- The turning middle of a lamp's upright wall pivot; the arm is welded to it.
- Datum: pivot axis at mid-height.
- Fixed 17 mm barrels stand above and below, with faces at z = ±9.75, each behind a 0.5 mm washer. Each has a 10 mm reamed bore, 5 mm deep.
- Each face has a stop lug on the wall side: 2.5 mm high, on a 6.3 mm radius, 2.2 mm wide, 26° between the centres of its round ends.
- Travel: 85° each way from straight out.
- A hollow M8 x 0.75 screw enters from each end, 6.9 mm deep. Its head presses two disc springs, with 8.2 mm bores, onto the fixed barrel round the far end of the reamed bore.
- The arm is an 11 mm steel tube with a 7 mm bore, level at z = 0. A 4.2 mm flex comes up from below and turns into it.
- Loads: 17.4 N m bending; 8.7 N m on each lug at a stop.
- 20,000 a year.

It has to be weldable, so it is turned from S355: a 17 mm barrel, 18.5 mm long, which fills the space between the washers. A spigot at each end is 9.96 mm across for 0.04 mm of play, and 5.3 mm long, so that it ends 0.2 mm short of the bore's far end.

The spigots are drilled 7.3 mm and tapped 8.5 mm deep. Between them an 11 mm recess gives the flex room to turn into the 8 mm side hole, over mouths rounded to 1.2 mm.

A stop slot is milled in each face, opposite the arm. It is 2.5 mm wide and 2.2 mm deep, for the 2 mm of lug that passes the washer. Both lugs stop together, and each presses with 8.7 N m / 6.3 mm = 1,380 N.

The threads are tapped after welding, whose heat could distort them.

The model, in CadQuery:

```python
"""Wall swivel. z = 0 is the lower joint face, 9.25 mm below the datum; the arm points toward +x."""

import math
import cadquery as cq

SWING_TRAVEL = 170
BARREL_D, BARREL_PITCH, EDGE = 17, 19, 0.2
BEARING_D, PLAY, FLOOR = 10, 0.04, 5  # reamed in the fixed barrels; the play comes off the spigot
THRUST_T = 0.5
BARREL_L = BARREL_PITCH - THRUST_T
SPIGOT_D, SPIGOT_L = BEARING_D - PLAY, THRUST_T + FLOOR - 0.2  # it ends under the springs
RECESS_D = 11  # room for the flex to turn the corner
SIDE_HOLE_D = 8
MOUTH_R = 1.2
SCREW_D = 8
SPIGOT_BORE, SPIGOT_TAP = 7.3, 8.5
LUG_R, LUG_W, LUG_H, LUG_ANGLE = 6.3, 2.2, 2.5, 26  # stop lug; angle between the centres of its ends
SLOT_W, SLOT_DEPTH = LUG_W + 0.3, LUG_H - THRUST_T + 0.2  # stop slot
SLOT_EXTRA = LUG_ANGLE - math.degrees((SLOT_W - LUG_W) / LUG_R)  # a slot spans its joint's travel and this


def arc_slot(radius, angle, width, depth):
    """Centred on -x, cut upward from z = 0."""
    half = math.radians(angle / 2)
    c, s = -math.cos(half), math.sin(half)
    inner, outer = radius - width / 2, radius + width / 2
    return (
        cq.Workplane("XY")
        .moveTo(outer * c, outer * s)
        .threePointArc((-outer, 0), (outer * c, -outer * s))
        .tangentArcPoint((inner * c, -inner * s), relative=False)
        .threePointArc((-inner, 0), (inner * c, inner * s))
        .tangentArcPoint((outer * c, outer * s), relative=False)
        .close()
        .extrude(depth)
    )


def side_hole():
    """Drilled from +x as far as the axis, with the drill's point."""
    r = SIDE_HOLE_D / 2
    return (
        cq.Workplane("XY")
        .polyline([(BARREL_D, 0), (BARREL_D, r), (0, r), (-0.6 * r, 0)])
        .close()
        .revolve(360, (0, 0, 0), (1, 0, 0))
    )


# barrel, with a spigot at each end
spigots = cq.Workplane("XY", origin=(0, 0, -SPIGOT_L)).circle(SPIGOT_D / 2).extrude(BARREL_L + 2 * SPIGOT_L)
body = (
    cq.Workplane("XY")
    .circle(BARREL_D / 2)
    .extrude(BARREL_L)
    .edges("%CIRCLE")
    .chamfer(EDGE)
    .union(spigots)
    .faces("<Z")
    .workplane()
    .hole(SPIGOT_BORE)
)

# recess, with rounded mouths to the bores
recess = cq.Workplane("XY", origin=(0, 0, FLOOR)).circle(RECESS_D / 2).extrude(BARREL_L - 2 * FLOOR)
m = SPIGOT_BORE / 2 + 0.2
body = (
    body.cut(recess)
    .edges(cq.selectors.BoxSelector((-m, -m, FLOOR - 0.2), (m, m, BARREL_L - FLOOR + 0.2), boundingbox=True))
    .fillet(MOUTH_R)
)

# screw threads in the spigots
body = body.faces("<Z").workplane().hole(SCREW_D, SPIGOT_TAP)
body = body.faces(">Z").workplane().hole(SCREW_D, SPIGOT_TAP)

# stop slots in both joint faces, and the wire hole
slot = arc_slot(LUG_R, SWING_TRAVEL + SLOT_EXTRA, SLOT_W, SLOT_DEPTH)
result = (
    body.cut(slot)
    .cut(slot.translate((0, 0, BARREL_L - SLOT_DEPTH)))
    .cut(side_hole().translate((0, 0, BARREL_L / 2)))
)
```
